In the guard of a toy circular saw a pretend blade turns freely, and a child spins it with a finger or rolls it over the work. It sits on a fixed wooden axle 6 mm across, in the middle of a round chamber 68 mm across and 7 mm wide that is open at the bottom. The guard comes down by its own weight, and should come to rest on the blade, not on its own stop, which holds the axle about 24 mm above the worktop. The guard's edge reaches 19 mm below the axle, and the blade must show beneath it. A push on the guard can load the blade's rim with 65 N. It may not cut or scratch. Indoor use, 20,000 a year.

The radius must lie between 24 mm, where the guard would meet its stop, and the chamber's 34 mm. At 32 mm the disc keeps 2 mm of clearance all round, holds the guard well off its stop, and shows 13 mm below the guard's edge.

It is 6 mm plywood, which leaves 1 mm of side play in the chamber. Plywood has no weak direction across a disc, whereas a solid board of this thickness could split along the grain when the rim is loaded. The 6.5 mm bore runs on the 6 mm axle with 0.5 mm of play, so paint and damp don't stop it. Under 65 N the bore bears 65 / (6 × 6) = 1.8 MPa.

There are no teeth. The rim is plain and rounded, to 1 mm on one side and 0.7 mm on the other. The disc is routed in one set-up, tumbled and painted.

The part in FreeCAD (millimetres):

```python
"""Saw disc."""

import FreeCAD as App
import Part
from FreeCAD import Vector

FINE_EDGE = 1
EASED = 0.7  # an edge that the router can't reach from above is sanded round
RUN = 0.5
DISC_D = 64
DISC_T = 6
AXLE_D = 6


def soften(part, radius):
    """A board that is routed from its top alone."""
    top = max(part.Faces, key=lambda f: f.CenterOfMass.z)
    part = part.makeFillet(radius, top.Edges)
    bottom = min(part.Faces, key=lambda f: f.CenterOfMass.z)
    return part.makeFillet(EASED, bottom.Edges)


disc = Part.makeCylinder(DISC_D / 2, DISC_T)
disc = soften(disc, FINE_EDGE)
disc = disc.cut(Part.makeCylinder((AXLE_D + RUN) / 2, DISC_T + 2, Vector(0, 0, -1)))

result = disc
Part.show(result)
```
